When a baker lets go of the mixer's guard, it has to stay there, at any angle of its 192 degree swing. Design the brake that holds it.

Datum: the guard shaft's axis. The shaft carries a steel hub, 22 mm in diameter, with 20 mm of length free for the brake. The head's floor is 81 mm below, with a 9 mm hole straight under the axis, reached from beneath. The cover is 38.5 mm above.

The guard's weight turns the shaft with up to 3.7 Nm. Lifting at the front, 415 mm from the axis, must take less than 40 N. The shaft already runs in two bushes, so the brake must not force it up or down. It has to last 120,000 lifts in flour dust, without grease over the dough. 300 a year.

The drag must lie between 3.7 Nm and 40 × 0.415 − 3.7 = 12.9 Nm. I aim near 6.6 Nm, which leaves room for wear on one side and for an easy lift on the other.

Acetal runs dry on steel, so the brake is one piece of it, milled from 20 mm sheet, then drilled and tapped. A 3 mm slit makes two jaws, each joined to the foot by an 8 mm neck that bends. A screw through a 9 mm cross hole, 20 mm above the axis, carries a spring of about 1,000 N, which follows wear. The necks are 40 mm below the axis, so each jaw presses with 1,000 × 60/40 = 1.5 kN. With a friction of 0.2, the drag is 2 × 1,500 × 0.2 × 0.011 = 6.6 Nm, to be tested.

Each jaw has a 4 mm high flat between its curves, which leaves the hub 2 mm up and down, so the bushes alone locate the shaft. An M8 thread in the foot takes the bolt from below.

The part in CadQuery (millimetres):

```python
"""Guard brake. Two jaws on the guard shaft's hub. A spring of 1000 N follows their wear and creep, and keeps 6.6 Nm of drag against the guard's 3.7.
The jaws are flat and their necks bend, so the brake is no third bearing.
The origin is the middle of the foot's underside, on the head's floor; the guard shaft's axis runs along y, 81 mm above it."""

import cadquery as cq

PLATE = 8
HEAD_Z = 739
FLOOR_Z = HEAD_Z + PLATE
PIVOT_Z = 828
CAM_HUB = 22
BRAKE_W = 60
BRAKE_T = 20
BRAKE_SCREW = 20
BRAKE_SLIT = 3
BRAKE_ROOT = 40
BRAKE_NECK = 8
BRAKE_FLOAT = 2  # the shaft finds its own height between the jaws, by this each way
END_THREAD = 19


def cross_hole(d, z, start, end):
    """A hole square to the z axis, between two distances from it."""
    return cq.Workplane("YZ", origin=(start, 0, z)).circle(d / 2).extrude(end - start)


def end_thread(z, way):
    """M8 in an end face, with the drill's depth and point."""
    deep = END_THREAD + 5
    return (
        cq.Workplane("XZ", origin=(0, 0, z))
        .polyline([
            (0, 0),
            (8 / 2, 0),
            (8 / 2, way * END_THREAD),
            (6.8 / 2, way * END_THREAD),
            (6.8 / 2, way * deep),
            (0, way * (deep + 2)),
        ])
        .close()
        .revolve(360, (0, 0, 0), (0, 1, 0))
    )


axis = PIVOT_Z - FLOOR_Z
height = axis + BRAKE_SCREW + 12

hub = (
    cq.Workplane("XZ", origin=(0, 0, axis))
    .slot2D(2 * BRAKE_FLOAT + CAM_HUB + 0.1, CAM_HUB + 0.1, 90)
    .extrude(BRAKE_T, both=True)
)
slit = cq.Workplane("XY", origin=(0, 0, axis - BRAKE_ROOT)).box(
    BRAKE_SLIT, 2 * BRAKE_T, BRAKE_ROOT + 2 * BRAKE_SCREW, centered=(True, True, False)
)
root = (
    cq.Workplane("XZ", origin=(0, 0, axis - BRAKE_ROOT))
    .slot2D(BRAKE_W - 2 * BRAKE_NECK, 2 * BRAKE_NECK)
    .extrude(BRAKE_T, both=True)
)

brake = (
    cq.Workplane("XY")
    .box(BRAKE_W, BRAKE_T, height, centered=(True, True, False))
    .cut(hub)
    .cut(slit)
    .cut(root)
    .cut(cross_hole(9, axis + BRAKE_SCREW, -BRAKE_W, BRAKE_W))
    .cut(end_thread(0, 1))
)

result = brake
```
